Inside an air safety valve, this moving part holds a rubber sealing pad over the seat and must be driven open by air on its full face. With its lower face as datum, the pad fills a recess 9.8 mm across and 1 mm deep, then a dovetail widening from 6 to 7 mm over 1.2 mm; a fixed 11 mm H8 bore surrounds it from 5.7 to 12.7 mm; a spring of 7.5 mm inside and 10.5 mm outside diameter bears at 11 mm with up to 100 N; and a 4 mm stem, knurled to 4.1 mm over 4.5 mm, is pressed in with its 0.3 mm chamfered end at 6.35 mm. The lift must end after 4.5 mm against a flat floor at 33.2 mm, whose 5.5 mm hole round the stem has to go on venting the spring's room; air reaches 150 °C, and 100,000 are made a year.

I need a piston, a spring guide and a lift stop, and one turned piece of C360 brass gives all three. The piston is 10.9 mm across, held to ±0.015 mm, so its play in the bore stays between about 0.085 and 0.14 mm. It is 11 mm long, which keeps about 5 mm in the guide when shut.

Above it a 7.2 mm sleeve runs inside the spring with 0.15 mm to spare on each side. It ends at 28.7 mm, exactly 4.5 mm below the floor. There it would close off the vent hole, so a 3 mm cross hole near its end lets air into the 5.5 mm bore round the stem.

The stem's socket is drilled 4 mm to a depth that lets the stem's chamfer bottom in the drill's cone. Piston and pad recess are cut in one chucking, so the seal runs true to the guide.

The model, in CadQuery:

```python
"""Disc."""

from math import radians, tan
import cadquery as cq

DRILL_POINT = 118
SEAT_Z = 21.5
SCREW_Z = 36.5
POCKET_L = 18.5
DISC_D, DISC_H, DISC_CHAMFER = 10.9, 11, 0.2  # piston, turned to +-0.015
BOSS_D, BOSS_BORE = 7.2, 5.5  # sleeve that guides the spring and stops the lift on the pocket's floor
PORT_D, PORT_DROP = 3, 3  # cross hole that keeps the spring's room vented at that stop
SOCKET_Z = 6.5
SOCKET_L = 5.5
PAD_D, PAD_T = 9.8, 1  # 85 Shore A, vulcanised into the disc
KEY_NECK, KEY_D, KEY_H = 6, 7, 1.2  # dovetail behind the pad
BEAD_R, PAD_SINK = 0.5, 0.2  # sealing bead, which the spring flattens on the seat
STEM_D = 4
LIFT = 4.5
DISC_Z = SEAT_Z + BEAD_R - PAD_SINK
SPRING_Z = DISC_Z + DISC_H
SPRING_L = SCREW_Z + POCKET_L - SPRING_Z
BOSS_TOP = DISC_H + SPRING_L - LIFT


def half(*points):
    """Half a section, from (diameter, height) pairs."""
    return [(d / 2, z) for d, z in points]


def point_depth(d):
    """Depth of a drill's cone."""
    return d / 2 / tan(radians(DRILL_POINT / 2))


def turned(*points):
    """A round body, from the (diameter, height) pairs of its half section."""
    return cq.Workplane("XZ").polyline(half(*points)).close().revolve(360, (0, 0, 0), (0, 1, 0))


def drilled(d, depth):
    """The room that a drill leaves below z = 0."""
    return turned((0, 0), (0, -depth - point_depth(d)), (d, -depth), (d, 0))


pad = turned((0, 0), (PAD_D, 0), (PAD_D, PAD_T), (KEY_NECK, PAD_T), (KEY_D, PAD_T + KEY_H), (0, PAD_T + KEY_H))
port = cq.Workplane("XZ", origin=(0, 0, BOSS_TOP - PORT_DROP)).circle(PORT_D / 2).extrude(BOSS_D, both=True)

disc = (
    cq.Workplane("XY")
    .circle(DISC_D / 2)
    .extrude(DISC_H)
    .faces("|Z")
    .edges()
    .chamfer(DISC_CHAMFER)
    .faces(">Z")
    .workplane(origin=(0, 0, DISC_H))
    .circle(BOSS_D / 2)
    .extrude(BOSS_TOP - DISC_H)
    .faces(">Z")
    .edges()
    .chamfer(DISC_CHAMFER)
    .cut(pad)
    .cut(drilled(BOSS_BORE, BOSS_TOP - SOCKET_Z - SOCKET_L).translate((0, 0, BOSS_TOP)))
    .cut(drilled(STEM_D, BOSS_TOP - SOCKET_Z).translate((0, 0, BOSS_TOP)))
    .cut(port)
)

result = disc
```
